The ankle and foot pivots of a walking machine turn on ground steel pins of 12 mm, made 0.04 mm under size, and need a bearing that takes both radial load and side thrust. Each pivot has a 15 H7 seat through aluminium 16 or 17 mm thick, filled by two bearings, one from each side; beside the seat there is at least 1.1 mm to the next face, and the aluminium round it is 24 mm across at its narrowest. A pivot carries 610 N, either across the pin or along it, swings slowly through up to 60° in wet and dust, and 60 bearings are needed a year.

A plain flanged bush takes load in both directions within 1.1 mm of side room. Phosphor bronze tolerates slow swinging and dirt against a ground pin as long as it is greased, and a lathe makes the whole shape from bar.

The sleeve is 7.5 mm long, so two of them leave 1 mm between their ends in the thinner seat. This gap is packed with grease at assembly, and pin and flanges are greased too. Across the pin the pressure is 610 / (2 × 12 × 7.5) = 3.4 MPa. The flange is 20 mm across, inside the 24 mm of metal. Along the pin it bears on a ring of 201 mm², at 3.0 MPa. It is 1 mm thick and leaves 0.1 mm to run.

The outside is turned to 15.05 mm for the press fit, with a tapered lead at the end. Pressing closes the bore a little, so it is reamed to 12 mm once more afterwards.

The part in build123d (millimetres):

```python
"""Pivot bush."""

from functools import cache
from build123d import *

PIN_D, BUSH_D, BUSH_LONG, BUSH_FLANGE, FLANGE_T = 12, 15, 7.5, 20, 1
TIGHT = 0.05
ADD = Mode.ADD


def outline(*corners):
    """A polygon; a third number at a corner is its radius."""
    face = Face(Wire.make_polygon([c[:2] for c in corners]))
    for x, y, r in (c for c in corners if len(c) > 2 and c[2]):
        face = face.fillet_2d(r, [face.vertices().sort_by_distance((x, y, 0))[0]])
    return face if face.normal_at().Z > 0 else -face


def turned(*corners, mode=ADD):
    """Revolves a half section (r, z) about z."""
    revolve(Plane.XZ * outline(*corners), Axis.Z, mode=mode)


@cache
def make_bush(bore, outer, long, flange, thick):
    r = (outer + TIGHT) / 2  # the bore is reamed once more after pressing
    with BuildPart() as bush:
        turned((bore / 2, thick), (flange / 2, thick), (flange / 2, 0), (r, 0), (r, 0.8 - long), (r - 0.3, -long), (bore / 2, -long))
    return bush.part


result = make_bush(PIN_D, BUSH_D, BUSH_LONG, BUSH_FLANGE, FLANGE_T)
```
